A DN100 butterfly valve needs the soft ring its disc closes against. It must also seal the body to both pipe flanges without other gaskets, and seal around the stem.

Datum: pipe axis and mid-plane, stem vertical. The body's bore is 108 mm, with 120 mm recesses from ±21 mm to the flange faces at ±26 mm. A groove at the mid-plane is 8 mm wide and 111 mm across. On one side, square to the stem, it is deepened to 58 mm from the axis by an arc of 25 mm radius. The pipe flanges are weld-neck, EN 1092-1 type 11, PN16, with a bore of about 107 mm.

The disc is 97.6 mm across, with a rounded rim 5 mm thick. Its 25 mm hub ends in flat faces 45 mm above and below the axis. The stem is 15.9 mm thick above the disc and 13.9 mm below.

The line carries water, heating water or light mineral oil at 0 to 80 °C, and 16 bar from either side. Fitters fold the ring in by hand. Quantity: 3,000 a year.

One ring has to seal in three places and be folded into the body, so it is a single rubber moulding. NBR stands both water and mineral oil. Two slides in the mould form the outer channel and the stem holes.

The bore is 96 mm, so the disc's rim presses 0.8 mm into the rubber. The shut rim stands over the key rib, where the rubber is 7.5 mm thick: about 11% squeeze.

The rim can't seal where the stem passes. There the bore has flats 43.8 mm from the axis, and the hub's ends press 1.2 mm into them. Their sloped edges let the hub ride up as the disc goes in. The stem holes are 15 and 13 mm, about 0.9 mm smaller than the stem, so they grip it.

Each lip is 6 mm thick in a 5 mm recess. The millimetre standing proud is squeezed by the flange and replaces a gasket.

Together with the lips, the rib keeps the ring from sliding along the pipe, and its lug lines up the stem holes.

The part in build123d (millimetres):

```python
"""Seat: pipe along z, stem along y with its top toward +y."""

from math import radians, tan
from build123d import *

CUT = Mode.SUBTRACT
FACE = 26  # EN 558 series 20: 52 between faces
SPOT_D = 50
RIB_R, RIB_FACE = 54, 21
KEY_R, KEY_W, KEY_LUG = 55.5, 8, (33, 0)  # a key rib holds the seat, and a lug on it lines up the stem holes
BORE_R, SEAT_R, SEAT_FACE = 48, 60, 27
HUB_SQUEEZE = 1.2
STEM_SQUEEZE = 0.5
HUB_END = 45
STEM_D = 16
FOOT_D = 14


def outline(points, mode=Mode.ADD):
    """A polygon in the open sketch; a third number rounds that corner."""
    with BuildSketch() as shape:
        Polygon(*[p[:2] for p in points], align=None)
        for x, y, r in (p for p in points if len(p) == 3):
            fillet(shape.vertices().sort_by_distance((x, y, 0))[0], r)
    add(shape.sketch, mode=mode)


def turned(points, plane=Plane.XZ, mode=Mode.ADD, arc=360):
    """Revolves (radius, height) points about the plane's y axis."""
    with BuildSketch(plane) as section:
        outline(points)
    revolve(section.sketch, Axis(plane.origin, plane.y_dir), arc, mode=mode)


def turned_at(points, at, plane, mode):
    """The same turned feature at several places on a plane."""
    with BuildPart() as feature:
        turned(points)
    add([plane.location * Pos(*p) * feature.part for p in at], mode=mode)


def rod(d, start, end, at=((0, 0),), plane=Plane.XY, taper=0, mode=Mode.ADD):
    """Round bosses or holes along the plane's normal; they narrow from start to end."""
    tip = d / 2 - abs(end - start) * tan(radians(taper))
    turned_at([(0, start), (d / 2, start), (tip, end), (0, end)], at, plane, mode)


UP_Y = Plane((0, 0, 0), (1, 0, 0), (0, 1, 0))  # looks along +y


def seat_pocket():
    """Half of the section that body and seat share, from the middle outward."""
    return [(KEY_R, KEY_W / 2), (RIB_R, KEY_W / 2), (RIB_R, RIB_FACE), (SEAT_R, RIB_FACE)]


def both_sides(points):
    return points + [(p[0], -p[1], *p[2:]) for p in reversed(points)]


with BuildPart() as seat:
    rod(SPOT_D, -KEY_W / 2, KEY_W / 2, [KEY_LUG])
    rod(2 * RIB_R, -FACE, FACE, mode=CUT)
    turned(both_sides([*seat_pocket(), (SEAT_R, SEAT_FACE, 1), (BORE_R, SEAT_FACE, 2.5)]))
    for plane in (UP_Y, Plane.XZ):  # flats seal on the disc's hub, which rides up their slopes as it goes in
        turned_at([(0, HUB_END - HUB_SQUEEZE), (20, HUB_END - HUB_SQUEEZE, 2), (24, BORE_R + 0.2), (0, BORE_R + 0.2)], [(0, 0)], plane, Mode.ADD)
    rod(STEM_D - 2 * STEM_SQUEEZE, 0, SEAT_R, plane=UP_Y, mode=CUT)
    rod(FOOT_D - 2 * STEM_SQUEEZE, 0, SEAT_R, plane=Plane.XZ, mode=CUT)

result = seat.part
```
